The upper hinge of an 18 kg freezer door is a 6 mm bracket on a 0.8 mm steel roof, and its three M8 × 16 bolts need threads beneath that sheet. Measured back from the cabinet's front and in from its right side, the bolts stand at 14/35.5, 14/95.5 and 31/65.5 mm; the pivot is 33 mm ahead of the front and 29.5 mm in. The open door, with 220 N on its handle, brings up to about 200 N sideways to this pivot, and a closing spring adds 4,000 N mm. Below the roof there is room from 0.8 mm behind the front, from 1.6 to 170 mm in, and 30 mm down. Foam later fills this space, so the part can't be reached again; 2,000 are needed a year.

What the bolts need is thread depth. An M8 thread has a pitch of 1.25 mm, so the 0.8 mm roof can't hold one turn. The plate is 8 mm thick, one bolt diameter, and the 16 mm bolts pass right through it after 6.8 mm of bracket and roof.

The pivot lies 64 mm from the middle of the bolts. The twist is 200 × 64 + 4,000 = 16,800 N mm, and the two bolts 60 mm apart resist it with about 280 N each. That is little for M8, so plain S235 will do.

At 38 × 96 mm the plate surrounds all three holes, with at least 5 mm of steel beside each thread, and spreads the clamping over the thin roof. Its front edge lies 5 mm behind the cabinet's front, clear of the roof's folded flange.

It is laser cut, drilled and tapped. Zinc plating protects the threads from rust until the bolts go in, but not from the foam: all three holes go right through, and left open they would let it rise into the threads. So before the cabinet is foamed, tape goes over the plate's whole underside and laps onto the roof all round, which also keeps foam from creeping in between plate and roof. The bolts, which come out 1.2 mm below the plate, then pierce the tape.

The part in FreeCAD (millimetres):

```python
"""Hinge plate.

The origin is on the door's pivot, level with the plate's underside.
+x points to the front, +y to the cabinet's right side and +z up to the roof.
"""

import FreeCAD as App
import Part
from FreeCAD import Vector

HINGE_BOLTS = [(-47, -6), (-47, -66), (-64, -36)]


def drill(shape, d, ends, points=((0, 0),)):
    holes = [Part.makeCylinder(d / 2, ends[1] - ends[0], Vector(x, y, ends[0])) for x, y in points]
    return shape.cut(holes)


def pad(size, radius, ends, centre=(0, 0)):
    height = ends[1] - ends[0]
    box = Part.makeBox(size[0], size[1], height,
                       Vector(centre[0] - size[0] / 2, centre[1] - size[1] / 2, ends[0]))
    corners = [e for e in box.Edges if abs(e.BoundBox.ZLength - height) < 1e-3]
    return box.makeFillet(radius, corners)


def tapped_plate(size, centre, threads):  # as thick as its largest thread, and foamed in
    through = (0, max(threads))
    plate = pad(size, 3, through, centre)
    for d, holes in threads.items():
        plate = drill(plate, d, through, holes)
    return plate


def make_hinge_plate():  # taped over from below before foaming, to keep the threads clean
    return tapped_plate((38, 96), (-57, -40), {8: HINGE_BOLTS})


result = make_hinge_plate()
Part.show(result)
```
